In a dry camera unit, one stepper motor turns an upright hollow spindle through a pair of gears with 51 mm between centres. This part carries the motor above the gears, and a slip ring over the spindle. With the motor's axis as datum and the spindle at x = −51 mm, three posts with M3 threads stand at (0, 22), (0, −22) and (−102, 0). The motor is a NEMA 11: pilot Ø22, four M2.5 screws on a 23 mm square, 112 g. The slip ring has a Ø44.5 flange and three M3 screws at 17.5 mm radius. A Ø15 collar on the spindle turns level with the posts' tops. The teeth push with 6.4 N at peak. Ten a year.

Motor, slip ring and posts all meet one plane, so a flat plate does the job. It is laser cut from 3 mm 5052. That thickness gives six turns of thread for the slip ring's M3 screws, so they need no nuts where the gears run.

The motor's pilot sits in a Ø22.2 hole. This holds the motor within 0.1 mm on the plate, and the Ø2.9 screw holes only clamp. The Ø3.4 holes at the posts let the plate shift 0.2 mm either way, to set the gears' play before it is tightened. Around the spindle a Ø20 hole clears the turning collar by 2.5 mm.

The outline follows the loads: a 34 × 56 mm pad under the motor with a post on each side, a 36 mm wide bridge to a disc of Ø46.5 under the slip ring, and a 12 mm tongue on to the third post. With that post the slip ring lies between supports and doesn't hang from an arm. The plate is tumbled and left bare, as it stays dry.

The part in CadQuery (millimetres):

```python
"""Motor plate. Carries the pan motor, and the slip ring over the spindle."""

import math
import cadquery as cq

CLEAR = {2: 2.4, 2.5: 2.9, 3: 3.4, 4: 4.5, 5: 5.5, 10: 10.2}
MODULE = 1
PINION_TEETH = 17
WHEEL_TEETH = 85
PAN_MOTOR_X = MODULE * (PINION_TEETH + WHEEL_TEETH) / 2
MOTOR_POSTS = [(0, -22), (0, 22), (-2 * PAN_MOTOR_X, 0)]
MOTOR_PLATE_T = 3
SLIP_FLANGE_D = 44.5
SLIP_BOLT_R = 17.5
STEPPER_SIDE = 28
STEPPER_PITCH = 23
STEPPER_PILOT = 22


def polar(radius, angle):
    return radius * math.cos(math.radians(angle)), radius * math.sin(math.radians(angle))


def bolt_circle(radius, count, start=0, centre=(0, 0)):
    return [(centre[0] + x, centre[1] + y) for x, y in (polar(radius, start + 360 * k / count) for k in range(count))]


def corners(length, width, centre=(0, 0)):
    return [(centre[0] + i * length / 2, centre[1] + j * width / 2) for i, j in ((-1, -1), (1, -1), (1, 1), (-1, 1))]


STEPPER_HOLES = corners(STEPPER_PITCH, STEPPER_PITCH)
SLIP_HOLES = bolt_circle(SLIP_BOLT_R, 3, 60)

SPINDLE_BORE = 12
SLIP_THREADS = [(x - PAN_MOTOR_X, y) for x, y in SLIP_HOLES]
SPINDLE_BUSH = (8, SPINDLE_BORE, 6, 15, 2)

plate = (
    cq.Workplane("XY")
    .rect(STEPPER_SIDE + 6, 2 * MOTOR_POSTS[1][1] + 12)
    .extrude(MOTOR_PLATE_T)
    .edges("|Z")
    .fillet(4)
)
web = cq.Workplane("XY").center(-PAN_MOTOR_X / 2, 0).rect(PAN_MOTOR_X, 36).extrude(MOTOR_PLATE_T)
spindle = cq.Workplane("XY", origin=(-PAN_MOTOR_X, 0, 0))
flange = spindle.circle(SLIP_FLANGE_D / 2 + 1).extrude(MOTOR_PLATE_T)
arm = spindle.slot2D(2 * PAN_MOTOR_X + 12, 12).extrude(MOTOR_PLATE_T)

plate = (
    plate.union(web)
    .union(flange)
    .union(arm)
    .faces(">Z")
    .workplane(origin=(0, 0, 0))
    .pushPoints([(-PAN_MOTOR_X, 0)])
    .hole(SPINDLE_BUSH[3] + 5)
    .pushPoints([(0, 0)])
    .hole(STEPPER_PILOT + 0.2)  # NEMA 11 face
    .pushPoints(STEPPER_HOLES)
    .hole(CLEAR[2.5])
    .pushPoints(MOTOR_POSTS)
    .hole(CLEAR[3])
    .pushPoints(SLIP_THREADS)
    .hole(3)
)

result = plate
```
